The front plate of our servo motor bolts it to the machine and holds the front bearing. Measure from the housing's front face, z = 0, positive towards the machine.

Machine side: mounting face at z = 9, pilot 60 j6 and 2.5 mm high, four 5.8 mm holes on a 75 mm circle at 45 degrees. An optional shaft seal, 24 mm across, fills z 2 to 9 in an H8 seat.

Bearing: 12 x 28 x 8, z -7.5 to 0.5. It carries 344 N sideways and 37 N forwards. Its outer ring may neither shift nor creep, up to 100 C.

Housing: 70 mm square, 62 mm bore, to be sealed against dust; M4 threads at (30, -17.5) and its quarter turns; a 3 mm dowel at (30, 17) standing out 4 mm. Screw heads stay below the mounting face.

Live end turns start at radius 18.4, z -12.6, and rise to z -10.2 at radius 27.5. Keep 3 mm away. Yearly need: 6,000.

Pilot, spigot, bearing seat and seal seat are all round and must share an axis, so I turn them on a slice of 70 mm square 6061-T6 bar. A casting would need the same cuts.

The bearing sits in a 34 mm boss that reaches back to z -10.6. Its chamfered rim stays just over 3 mm from the end turns. The bearing rests forwards on a shoulder relieved to 25 mm, so only the outer ring touches. Behind it, a groove with a 15 degree bevel takes a bevelled retaining ring, which wedges out any end play, cold or hot. Heated by 80 degrees, the 28.01 mm seat opens 0.025 mm more than the steel ring, so an O-ring groove in the seat stops creep.

A second O-ring groove seals the 61.97 mm spigot. Counterbores 4.4 mm deep sink the 4 mm M4 heads. The dowel's hole is reamed.

The part in CadQuery (millimetres):

```python
"""Flange."""

from math import cos, radians, sin, tan
import cadquery as cq

SQUARE, CORNER_R = 70, 7
MOUNT_Z = 140.1
FLANGE_T = 9
FLANGE_Z = MOUNT_Z - FLANGE_T
LEAD_IN = 0.5
EDGE_BREAK = 0.3
CLEARANCE = {2: 2.2, 2.5: 2.7, 3: 3.4, 4: 4.5}
DRILL_POINT = 0.3  # length of a 118 degree point, in diameters
PILOT_D, PILOT_H, BOLT_CIRCLE, BOLT_HOLE = 60, 2.5, 75, 5.8
SEAL_D, SEAL_W = 24, 7
SEAL_DEPTH = PILOT_H + SEAL_W  # the whole seal lies behind the mounting face, on the shaft's 12 land
FLANGE_SCREW_AT, FLANGE_CBORE_D, FLANGE_CBORE_DEPTH, HOLE_BREAK = (30, -17.5), 7.5, 4.4, 0.2
LIP_D, LIP_T, RELIEF_D = 21, 1, 25
FRONT_BOSS_D, FRONT_BOSS_H, FRONT_BOSS_CHAMFER = 34, 10.6, 1  # 3 clear of the end turns
SPIGOT_H, SPIGOT_PLAY = 4.4, 0.03
ORING_GROOVE_W = 2
ORING_GROOVE_DEPTH = 1.2
ORING_LAND = 1
DOWEL_AT = (30, 17)
DOWEL_SLIP = 3.03
DOWEL_DEPTH = 5.5
STATOR_SEAT_D = 62
FRONT_BEARING = (12, 28, 8, 17.1)
FRONT_BEARING_Z = 123.6
SEAT_OVER = 0.01
FLANGE_RING = (29.4, 1.3, 1.2, -2.9)
RING_BEVEL = 15
RING_GROOVE_D = 30.2
CREEP_RING_AT = 5


def polar(r, angle):
    return r * cos(radians(angle)), r * sin(radians(angle))


def turned(point, angle):
    x, y = point
    c, s = polar(1, angle)
    return x * c - y * s, x * s + y * c


MOUNT_HOLES = [polar(BOLT_CIRCLE / 2, 45 + 90 * k) for k in range(4)]
FLANGE_SCREWS = [turned(FLANGE_SCREW_AT, 90 * k) for k in range(4)]


def half_section(points):
    """The half section of a round piece about z, from (radius, z) corners."""
    return cq.Workplane("XZ").polyline(points).close()


def drilled_hole(d, depth):
    """A blind hole, down from z = 0."""
    return half_section([(0, 0), (d / 2, 0), (d / 2, -depth), (0, -depth - DRILL_POINT * d)]).revolve()


def band(r0, r1, z0, z1):
    return half_section([(r0, z0), (r1, z0), (r1, z1), (r0, z1)])


PILOT_TOP = FLANGE_T + PILOT_H
FRONT_SEAT, FRONT_SEAT_R = FRONT_BEARING_Z - FLANGE_Z, (FRONT_BEARING[1] + SEAT_OVER) / 2
FRONT_SHOULDER = FRONT_SEAT + FRONT_BEARING[2]
FRONT_SPIGOT_R = (STATOR_SEAT_D - SPIGOT_PLAY) / 2
PILOT_PROFILE = [(PILOT_D / 2 - EDGE_BREAK, PILOT_TOP), (PILOT_D / 2, PILOT_TOP - EDGE_BREAK), (PILOT_D / 2, FLANGE_T)]
SEAL_PROFILE = [(SEAL_D / 2 + EDGE_BREAK, PILOT_TOP), (SEAL_D / 2, PILOT_TOP - LEAD_IN), (SEAL_D / 2, PILOT_TOP - SEAL_DEPTH),
                (LIP_D / 2, PILOT_TOP - SEAL_DEPTH), (LIP_D / 2, PILOT_TOP - SEAL_DEPTH - LIP_T)]
FRONT_SPIGOT_PROFILE = [(FRONT_BOSS_D / 2 - FRONT_BOSS_CHAMFER, -FRONT_BOSS_H), (FRONT_BOSS_D / 2, FRONT_BOSS_CHAMFER - FRONT_BOSS_H), (FRONT_BOSS_D / 2, -SPIGOT_H),
                        (FRONT_SPIGOT_R - LEAD_IN, -SPIGOT_H), (FRONT_SPIGOT_R, LEAD_IN - SPIGOT_H), (FRONT_SPIGOT_R, 0)]
FRONT_SEAT_PROFILE = [(FRONT_SEAT_R + LEAD_IN, -FRONT_BOSS_H), (FRONT_SEAT_R, LEAD_IN - FRONT_BOSS_H),
                      (FRONT_SEAT_R, FRONT_SHOULDER), (RELIEF_D / 2, FRONT_SHOULDER), (RELIEF_D / 2, SEAL_PROFILE[-1][1])]
RING_BACK = FRONT_SEAT - FLANGE_RING[2]
RING_RISE = (RING_GROOVE_D / 2 - FRONT_SEAT_R) * tan(radians(RING_BEVEL))
RING_GROOVE = [(FRONT_SEAT_R, RING_BACK), (RING_GROOVE_D / 2, RING_BACK + RING_RISE), (RING_GROOVE_D / 2, RING_BACK + FLANGE_RING[1])]
CREEP_GROOVE = (FRONT_SEAT_R + ORING_GROOVE_DEPTH, *(FRONT_SEAT + CREEP_RING_AT + side * ORING_GROOVE_W / 2 for side in (-1, 1)))


flange = (
    cq.Workplane("XY")
    .rect(SQUARE, SQUARE)
    .extrude(FLANGE_T)
    .edges("|Z")
    .fillet(CORNER_R)
    .union(half_section([(0, -FRONT_BOSS_H), *FRONT_SPIGOT_PROFILE, *PILOT_PROFILE[::-1], (0, PILOT_TOP)]).revolve())
    .cut(half_section([(0, -FRONT_BOSS_H), *FRONT_SEAT_PROFILE, *SEAL_PROFILE[::-1], (0, PILOT_TOP)]).revolve())
    .cut(half_section([(0, RING_BACK), *RING_GROOVE, (0, RING_GROOVE[-1][1])]).revolve())
    .cut(band(0, *CREEP_GROOVE).revolve())
    .cut(band(STATOR_SEAT_D / 2 - ORING_GROOVE_DEPTH, STATOR_SEAT_D / 2, -ORING_LAND - ORING_GROOVE_W, -ORING_LAND).revolve())
)

flange = (
    flange.copyWorkplane(cq.Workplane("XY", origin=(0, 0, FLANGE_T)))
    .pushPoints(MOUNT_HOLES)
    .cskHole(BOLT_HOLE, BOLT_HOLE + 2 * HOLE_BREAK, 90)
    .pushPoints(FLANGE_SCREWS)
    .cboreHole(CLEARANCE[4], FLANGE_CBORE_D, FLANGE_CBORE_DEPTH)
    .pushPoints(FLANGE_SCREWS)
    .cskHole(CLEARANCE[4], FLANGE_CBORE_D + 2 * HOLE_BREAK, 90)
)

dowel_hole = drilled_hole(DOWEL_SLIP, DOWEL_DEPTH).rotate((0, 0, 0), (1, 0, 0), 180).translate((*DOWEL_AT, 0))

result = flange.cut(dowel_hole)
```
